When a pipette's plunger is pressed past its dose, a sprung ring yields 2 mm and then stops dead. Design the part that holds the ring's spring and forms that final stop. Depths are measured down from the underside of a web in the ABS handle.

- Handle: M20 × 1 internal thread from 0 to 16 mm deep. The only access is from below, up a bore 90 mm deep.
- Ring: rests against the web. Its 9.6 mm hub ends 4 mm deep, round a 4.4 mm hole, and its 15 mm skirt 8 mm deep. The ring must be piloted while the parts go together, with the spring still free.
- Spring: 12.5 mm outside, 10.3 mm inside, 20 mm free, 2.16 N/mm. It bears on the ring 2 mm deep and must preload it with 13 N.
- Plunger rod: steel, 4 mm, slides along the axis and needs guiding.
- Load: 35 N downward at the final stop.
- Room: down to 30 mm deep.
- 20,000 a year.

The final stop has to lie 6 mm below the web: 4 mm of hub and 2 mm of travel. I make it the end of a central tube and screw the part up until its rim lands on the web. The yield then depends on a moulded step of 6 mm and the ring's height, and not on how far the thread was turned.

A preload of 13 N needs 13 / 2.16 = 6 mm of compression, so the spring is 14 mm long and its floor lies 16 mm deep. A 12.9 mm pocket centres it. With the spring free, the ring stands 6 mm higher and its skirt still reaches 2 mm below the rim, into the 15.6 mm bore.

The tube also guides the rod, with 0.2 mm of play at its narrow top. Acetal slides well on steel. The hub meets the tube's end over about 27 mm², so 35 N gives 1.3 MPa.

Injection moulding forms cup, tube and thread in one piece, with side slides for the thread. Two 2 mm holes in the floor take a pin spanner from below.

The model, in build123d:

```python
"""Spring seat, upright. Its underside lies on z = 0, 18 mm below the web; its rim, at z = 18, meets the web."""

import math
from build123d import *

DRAFT = 0.55  # degrees, on the long faces that a core or a mould half slides along
SLOPE = math.tan(math.radians(DRAFT))
PLAY = 0.2  # on the diameter of moulded guides
BLOW_OUT = 2
HANDLE_Z = 91.5
SEAT_THREAD = 20
WEB_Z = 90
ROD_D = 4
RING_T = 2
RING_HUB_H = 2
POCKET_D, POCKET_H = 12.9, 1.5  # centres the blow-out spring, in the ring and in the seat
SEAT_H, SEAT_D, SEAT_BORE, SEAT_FLOOR, SEAT_TUBE_D = 18, 18.6, 15.6, 2, 7.6  # body and nose pass inside the crests of M20 x 1
SEAT_MALE_Z, SEAT_MALE_H = 8.5, 8
KEY_HOLE_D, KEY_HOLE_X = 2, 5.3
FIRST_STOP_Z = HANDLE_Z + WEB_Z
SEAT_Z = FIRST_STOP_Z - SEAT_H
RING_Z = FIRST_STOP_Z - RING_T - RING_HUB_H
SEAT_TUBE_H = RING_Z - BLOW_OUT - SEAT_Z  # on the seat; its end is the second stop
FOOT = (Align.CENTER, Align.CENTER, Align.MIN)


def half_section(*points, plane=Plane.XZ):
    """A section on an upright plane through (across, z) points; a third number rounds that corner."""
    with BuildSketch(plane) as section:
        Polygon(*[point[:2] for point in points], align=None)
        for x, z, radius in (point for point in points if len(point) == 3):
            fillet(section.vertices().sort_by_distance((x, z, 0))[0], radius)
    return section.sketch


r, body, hole, nose = SEAT_THREAD / 2, SEAT_D / 2, (ROD_D + PLAY) / 2, SEAT_MALE_Z + SEAT_MALE_H
with BuildPart() as seat:
    revolve(half_section(
        (hole + SEAT_TUBE_H * SLOPE, 0), (body, 0), (body, SEAT_MALE_Z), (r, SEAT_MALE_Z), (r, nose), (body, nose + r - body), (body, SEAT_H),
        (SEAT_BORE / 2 + 0.3, SEAT_H), (SEAT_BORE / 2, SEAT_H - 0.8), (SEAT_BORE / 2 - (SEAT_H - SEAT_FLOOR) * SLOPE, SEAT_FLOOR + 2 * POCKET_H),
        (POCKET_D / 2, SEAT_FLOOR + POCKET_H), (POCKET_D / 2, SEAT_FLOOR),
        (SEAT_TUBE_D / 2, SEAT_FLOOR, 0.4), (SEAT_TUBE_D / 2 - SEAT_TUBE_H * SLOPE, SEAT_TUBE_H), (hole, SEAT_TUBE_H)), Axis.Z)
    # Two holes for a pin spanner
    with PolarLocations(KEY_HOLE_X, 2):
        Cylinder(KEY_HOLE_D / 2, SEAT_FLOOR, align=FOOT, mode=Mode.SUBTRACT)

result = seat.part
```
